The spindle's slide plate. Datum: back face, centre of the ball nut.

- Four guide blocks behind at ±68 mm, heights ±68.25; M5 on 32 × 36 mm. Nut carrier: M6 at ±25, heights ±11. Stop lugs: M6 at ±12, heights ±96. All are screwed from the front.
- Oil fittings behind at ±68, heights ±23, and at the datum; their tubes come forward.
- In front: spindle clamp, M8 at ±98, heights −177 and −121; chain mast, M5 at ±25, heights 79 and 103; oil distributor, M4 at ±35, height 58.
- A shroud 233 mm wide inside, M4 from the sides at heights −149 and 106.
- At the top of the stroke, a motor mount 124 mm wide starts at height 141. Beside it, at −85 mm, an 18 mm inductive switch looks at the back face's plane from height 141 to 159, 0.6 mm behind it. It is sure to switch within 1.1 mm of aluminium.
- 670 N fore and aft at height −288. 300 a year.

Everything bolts to one flat plate, 20 mm of 6061-T6, milled in two set-ups, drilled and tapped in two more, one for each edge, and anodised. Its 233 mm width fills the shroud, whose screws go into tapped holes in the edges.

The middle stops at height 114, below the motor mount. Either side of it a horn rises to 164. The horns pass the mount with 8 mm to spare, and the left one covers the home switch near the top of the stroke, so no separate flag is needed.

Screws into blocks, nut carrier and lugs are counterbored from the front. The block screws keep 14.5 mm under their heads. Five 14 mm holes let the oil tubes through to their fittings.

The worst section is at the lower blocks' bottom screws, 202 mm above the push: 135 N·m. Less four counterbores, 195 × 20² / 6 = 13,000 mm³, so about 10 MPa. The thickness serves stiffness and thread length.

The model, in build123d:

```python
"""Z plate. Its origin is on the front face, 35 mm below the brief's datum; y runs to the back, z up."""

import math
from build123d import *

RIGHT, LEFT, BACK, FRONT, UP, DOWN = (Vector(v) for v in ((1, 0, 0), (-1, 0, 0), (0, 1, 0), (0, -1, 0), (0, 0, 1), (0, 0, -1)))
BOTH = (1, -1)
CUT = Mode.SUBTRACT
PITCH = {3: 0.5, 4: 0.7, 5: 0.8, 6: 1, 8: 1.25, 10: 1.5}  # ISO 261, coarse
CLEAR = {3: 3.4, 4: 4.5, 5: 5.5, 6: 6.6, 8: 9, 10: 11}  # ISO 273, medium
COUNTERBORE = {5: 9.5, 6: 11}
BLOCK_L = 77.5
BLOCK_H = 30
BLOCK_HOLES = [(a, b) for a in (-18, 18) for b in (-16, 16)]  # along and across the rail
OIL_PORT = (BLOCK_L / 2, 0, 24)
ELBOW_MOUTH = (5.5, 0, 6.5)
OIL_HOLE = 14
MANIFOLD_PITCH = 12
MANIFOLD_END = 10
OUTLETS = {"X": 4, "Z": 5}
PAD_T = 8
BLOCK_GRIP = 14.5  # under the M5 x 20 block screws
BEAM_Y = 1448
BASE_T = 40
BASE_LOW = 980
BASE_TOP = 1418
BASE_BACK = BEAM_Y - PAD_T - BLOCK_H
BASE_Y, BASE_MID = BASE_BACK - BASE_T, (BASE_LOW + BASE_TOP) / 2
Z_DOWN = 138
Z_UP = 68
Z_RAIL_X = 68
Z_SPARE = 9
Z_BUFFER_H = 10
Z_BLOCK_ZS = (BASE_LOW + Z_SPARE + BLOCK_L / 2 + Z_DOWN, BASE_TOP - Z_SPARE - BLOCK_L / 2 - Z_UP)
Z_BLOCKS, NUT_Z = [(s * Z_RAIL_X, z) for s in BOTH for z in Z_BLOCK_ZS], sum(Z_BLOCK_ZS) / 2
Z_BLOCK_SCREWS = [(x + b, z + a) for x, z in Z_BLOCKS for a, b in BLOCK_HOLES]
Z_LUG = 20
Z_LUG_HOLES = (-12, 12)
Z_LUG_ZS = (BASE_LOW + Z_BUFFER_H + Z_DOWN + Z_LUG / 2, BASE_TOP - Z_BUFFER_H - Z_UP - Z_LUG / 2)
Z_LUG_SCREWS = [(x, z) for x in Z_LUG_HOLES for z in Z_LUG_ZS]
NUT_BLOCK_SCREWS = [(x, NUT_Z + z) for x in (-25, 25) for z in (-11, 11)]
SLIDE_HALF, SLIDE_T, SLIDE_LOW, SLIDE_TOP, HORN_X, HORN_TOP = 116.5, 20, 1040, 1348, 70, 1398
SLIDE_BACK = BASE_Y - BLOCK_H
SLIDE_Y = SLIDE_BACK - SLIDE_T
CLAMP_LOW = 1045
CLAMP_SCREWS = [(x, CLAMP_LOW + z) for x in (-98, 98) for z in (12, 68)]
SHROUD_SCREW_ZS = (1085, 1340)
MAST_SCREWS = [(x, z) for x in (-25, 25) for z in (1313, 1337)]
Z_MANIFOLD_Z = 1292


def outline(points):
    """A face in XY through corners (x, y) or (x, y, radius)."""
    spots = [Vector(p[0], p[1]) for p in points]
    corners = []
    for i, p in enumerate(points):
        if len(p) < 3:
            corners.append([spots[i]])
            continue
        a, b = ((spots[k % len(spots)] - spots[i]).normalized() for k in (i - 1, i + 1))
        half = math.radians(a.get_angle(b)) / 2
        corners.append([spots[i] + v * p[2] for v in (a / math.tan(half), (a + b).normalized() * (1 / math.sin(half) - 1), b / math.tan(half))])
    edges = []
    for corner, following in zip(corners, corners[1:] + corners[:1]):
        if len(corner) == 3:
            edges.append(Edge.make_three_point_arc(*corner))
        if (corner[-1] - following[0]).length > 1e-6:
            edges.append(Edge.make_line(corner[-1], following[0]))
    return Face(Wire(edges))


def along(y):
    """Sketch plane for x and z; it extrudes toward -y."""
    return Plane.XZ.offset(-y)


def datum(origin):
    """Lets features be sized from the machine's layout, while the piece keeps this point as its origin."""
    return Locations(-Vector(origin))


def pad(plane, points, thick, mode=Mode.ADD):
    """Extrudes a sketched outline."""
    add(Solid.extrude(plane * outline(points), plane.z_dir * thick), mode=mode)


def aim(point, way, x_way=None):
    """A place whose z points that way."""
    return Plane(Vector(point), x_dir=x_way, z_dir=way).location


def boss(points, way, d, length, mode=Mode.ADD):
    with Locations(*[aim(p, way) for p in points]):
        Cylinder(d / 2, length, align=(Align.CENTER, Align.CENTER, Align.MIN), mode=mode)


def holes(points, side, d, depth):
    """Holes drilled from that side."""
    boss(points, -side, d, depth, CUT)


def tapped(points, side, m, depth):
    """Blind threads, with the tap drill three pitches deeper."""
    holes(points, side, m, depth)
    holes(points, side, round(m - PITCH[m], 1), depth + 3 * PITCH[m])


def counterbored(points, side, m, depth, sink):
    holes(points, side, CLEAR[m], depth)
    holes(points, side, COUNTERBORE[m], sink)


def in_row(count, pitch):
    return [(i - (count - 1) / 2) * pitch for i in range(count)]


def manifold_screws(axis):
    return in_row(2, OUTLETS[axis] * MANIFOLD_PITCH + MANIFOLD_END)


SINK = 7  # counterbore for an M6 head
SLIDE_AT = (0, SLIDE_Y, BASE_MID)
Z_OIL_HOLES = [(x, z + math.copysign(OIL_PORT[0] + ELBOW_MOUTH[2], NUT_Z - z)) for x, z in Z_BLOCKS] + [(0, NUT_Z)]

half = [(SLIDE_HALF, SLIDE_LOW, 5), (SLIDE_HALF, HORN_TOP, 5), (HORN_X, HORN_TOP, 5), (HORN_X, SLIDE_TOP, 12)]
with BuildPart() as plate, datum(SLIDE_AT):
    pad(along(SLIDE_BACK), half + [(-x, z, r) for x, z, r in half[::-1]], SLIDE_T)
    counterbored([(x, SLIDE_Y, z) for x, z in Z_BLOCK_SCREWS], FRONT, 5, SLIDE_T, SLIDE_T - BLOCK_GRIP)
    counterbored([(x, SLIDE_Y, z) for x, z in NUT_BLOCK_SCREWS + Z_LUG_SCREWS], FRONT, 6, SLIDE_T, SINK)
    holes([(x, SLIDE_Y, z) for x, z in Z_OIL_HOLES], FRONT, OIL_HOLE, SLIDE_T)
    holes([(x, SLIDE_Y, Z_MANIFOLD_Z) for x in manifold_screws("Z")], FRONT, 4, SLIDE_T)
    holes([(x, SLIDE_Y, z) for x, z in CLAMP_SCREWS], FRONT, 8, SLIDE_T)
    holes([(x, SLIDE_Y, z) for x, z in MAST_SCREWS], FRONT, 5, SLIDE_T)
    for s in BOTH:
        tapped([(s * SLIDE_HALF, SLIDE_Y + SLIDE_T / 2, z) for z in SHROUD_SCREW_ZS], RIGHT * s, 4, 8)

result = plate.part
```
